People steer a dead robot by the handles on its hinged lid. The hinge shouldn't take that side force, so a tongue under the lid drops into this part, which sits on the fixed body wall.

Datum: floor under the axle; x left, y rearward, z up.

- Tongue, lid shut: x 123 to 137, y 372 to 386, lower end at z 603, its side edges bevelled by 4 mm.
- Lid hinge: across the robot at y −115, z 776.
- Body wall: plastic, inner radius 420 about the axle, top edge at z 625. The part may not stand above it, and no screws may show outside.
- Side force: 200 N either way.
- The lid must drop in without aiming, and not rattle much.
- Indoors, damp.
- 100 a year.

The part has to fit a round wall on one side and a square tongue on the other. At 100 a year I print it in PA12, which needs no mould, and bond it to the wall.

It is a block 64 mm wide and 40 high, with its back shaped to the 420 mm radius. That gives about 2,300 mm² of glue, or 0.09 MPa under 200 N. The top lies 1 mm below the wall's edge.

The slot is 14.8 mm wide for the 14 mm tongue, so there is 0.4 mm of play on each side. A 2 mm bevel at the mouth leads the tongue in. The slot is 24 mm deep and leaves 3 mm under the tongue. It is open toward the wall, because the tongue swings about 7 mm rearward while it rises out.

The model, in build123d:

```python
"""Skirt fork."""

from functools import cache
from build123d import *

TAIL_R = 425
WALL = 5
LID_Z = 625  # rim of the lid
LOCATOR_AT, LOCATOR, LOCATOR_PLAY = (130, 372), (14, 14, 22), 0.4  # a tongue under the left handle drops into a fork on the skirt, which takes the side force of steering
BASE = (Align.CENTER, Align.CENTER, Align.MIN)
FRONT = (0, -1, 0)
LEFT = (1, 0, 0)


def block(x, y, z, mode=Mode.ADD):
    """A box between two values on each axis."""
    with Locations((sum(x) / 2, sum(y) / 2, sum(z) / 2)):
        Box(abs(x[1] - x[0]), abs(y[1] - y[0]), abs(z[1] - z[0]), mode=mode)


def boss(d, z0, z1, at=(0, 0), mode=Mode.ADD):
    with Locations((*at, min(z0, z1))):
        Cylinder(d / 2, abs(z1 - z0), align=BASE, mode=mode)


def outline(points):
    """A polygon; a third number rounds that corner."""
    with BuildSketch() as shape:
        with BuildLine():
            Polyline([p[:2] for p in points], close=True)
        make_face()
        for x, y, radius in (p for p in points if len(p) == 3):
            fillet(shape.vertices().sort_by_distance((x, y, 0))[0], radius)
    face = shape.face()
    return face if face.normal_at().Z > 0 else -face


@cache
def make_skirt_fork():
    (x, y), (width, _, drop) = LOCATOR_AT, LOCATOR
    half, top = width / 2 + LOCATOR_PLAY, LID_Z - 1
    slot = [(half, top - drop - 2), (half, top - 2), (half + 2, top)]
    with BuildPart() as fork:
        block((x - 32, x + 32), (y, TAIL_R), (top - 40, top))
        boss(2 * (TAIL_R - WALL), 0, top, mode=Mode.INTERSECT)
        with BuildSketch(Plane((x, y, 0), LEFT, FRONT)):
            add(outline(slot + [(-u, z) for u, z in slot[::-1]]))
        extrude(amount=y - TAIL_R, mode=Mode.SUBTRACT)  # open behind, as the tongue swings back while it rises
    return fork.part


result = make_skirt_fork()
```
